- Seals the lid of a robot joint against splashes and dust (IP54). The lid comes off for service and goes back on.
- Datum: the joint's axis. The joint's rim is a flat cut through a round housing, sloped 19° to the square section.
- Housing rim: from 54.5 to 58 mm radius, seen along the axis.
- Lid: a flat seat parallel to the rim, inside a lip whose wall is at 58.4 mm radius, seen along the axis. The seat's inner edge is at 56.1 mm radius at the low end of the slope, and further in elsewhere.
- Gap between rim and seat: 2.7 mm. The lid rests on posts, whose heights let this gap stray by about 0.33 mm either way.
- No motion once closed; light screws only, so the part must yield easily.
- 9,000 a year.

The gap strays by 0.33 mm, so a thin hard seal would be loose in one joint and hold the lid up in the next. I use closed-cell EPDM foam, 4 mm thick. At 2.7 mm it is squeezed by a third, and over the spread of the gap by 24 to 41 %.

A round housing cut at 19° has an elliptical rim: 58 / cos 19° = 61.3 mm on the long half axis. The gasket follows it, 122.7 by 116.8 mm outside, so it lies inside the lid's lip and needs no stretching. Its band is 3 mm wide. The lid follows the joint's axis, not the square to the slope, and so carries the band about 0.5 mm outward at the high end; about 2.5 mm of it still lies on the 3.5 mm rim there. The lid's seat does not reach the band's inner edge all round, so the width squeezed between rim and seat is about 2 mm at its narrowest.

Being flat with two plain edges, it is die cut from sheet. The sheet is self-adhesive on one side, so the gasket stays in the lid when the lid is lifted.

The part in CadQuery (millimetres):

```python
"""Large gasket, drawn flat. The origin is the middle of the face on the housing's rim; z stands square to the rim, 19 degrees off the joint's axis, and x runs along the slope."""

import math
import cadquery as cq

r = 58  # outside of the housing
slope = 19  # lid seat
GASKET_T = 4
GASKET_W = 3
LID_PLAY = 0.4

x_radius = r / math.cos(math.radians(slope))
y_radius = r + LID_PLAY

result = (
    cq.Workplane("XY")
    .ellipse(x_radius, y_radius)
    .ellipse(x_radius - GASKET_W, y_radius - GASKET_W)
    .extrude(GASKET_T)
)
```
